- Two of these hang a table axis's bed below a machine's base plate, one at each end: 400 a year.
- Datum: middle of the hanger's place on the bed's top face; X along travel, pointing away from the bed's middle; Y across.
- The base plate's underside is 20 above the bed and must be parallel to it.
- The bed reaches from Y-63 to Y63 and ends at X10. A lip 1.5 high stands on its top face along the whole length, from Y-63 to Y-51.5. The rails end at X-15, and the base plate's opening at X-12.
- M6 screws from above pass through at Y±35 into the bed. A 6 mm pin, tight in the bed, passes at Y16 into the base plate.
- Worst load on one: 150 N hanging, with 150 N of drive reaction along X.

The two hangers set the height of the table, so what matters is 20 mm between two parallel faces. Both faces are therefore milled, from 6061 bar.

The block is 20 mm along the travel and 96 mm across. It ends flush with the bed and stays 5 mm clear of the rails and 2 mm clear of the base plate's opening, so its whole top face bears on the plate. Across, it stops 3.5 mm short of the bed's lip, so it lies flat on the bed.

The screws go through plain 6.6 mm holes 70 mm apart and clamp bed, hanger and base plate together in one go; the hanger needs no threads. With 150 N hanging on two M6 screws, strength decides nothing here.

The pin hole is reamed to 6.05 mm, so the hanger slides over a pin that is already tight in the bed. The pin then carries on into the base plate and places all three pieces.

CAD program (FreeCAD, mm):

```python
"""Bed hanger."""

import FreeCAD as App
import Part
from FreeCAD import Vector


def grid(xs, ys):
    return [(x, y) for x in xs for y in ys]


def both(offset, middle=0):
    return (middle - offset, middle + offset)


CLEAR = {3: 3.4, 4: 4.5, 5: 5.5, 6: 6.6, 8: 9, 10: 11}
LEAD_IN = 0.4
DOWEL_SLIP = 6.05
COVER_T = 1
DECK_Z = 150
PLATE_T = 12
PLATE_TOP = DECK_Z - COVER_T
PLATE_Z = PLATE_TOP - PLATE_T
CARRIAGE_T = 10
GUIDE_HEIGHT = 24
Y_CARRIAGE_TOP = DECK_Z + 1
Y_BED_Z = Y_CARRIAGE_TOP - CARRIAGE_T - GUIDE_HEIGHT
HANGER_WIDTH = 20
HANGER_HOLES = grid([0], both(35))
HANGER_DOWEL_Y = 16


def top(z, points):
    return [Vector(x, y, z) for x, y in points]


def slab(x, y, z):
    """A rectangle from x[0] to x[1] and y[0] to y[1], extruded from z[0] to z[1]."""
    return Part.makeBox(x[1] - x[0], y[1] - y[0], z[1] - z[0], Vector(x[0], y[0], z[0]))


def drilled(part, places, d, depth):
    for place in places:
        part = part.cut(Part.makeCylinder(d / 2, depth, place - Vector(0, 0, depth)))
    return part


def reamed(part, places, d, depth):
    """A reamed hole with its lead-in."""
    part = drilled(part, places, d, depth)
    for place in places:
        part = part.cut(Part.makeCone(d / 2, d / 2 + LEAD_IN, LEAD_IN, place - Vector(0, 0, LEAD_IN)))
    return part


height = PLATE_Z - Y_BED_Z
hanger = slab(both(HANGER_WIDTH / 2), both(48), (0, height))
hanger = drilled(hanger, top(height, HANGER_HOLES), CLEAR[6], height)
hanger = reamed(hanger, top(height, [(0, HANGER_DOWEL_Y)]), DOWEL_SLIP, height)

result = hanger
Part.show(result)
```
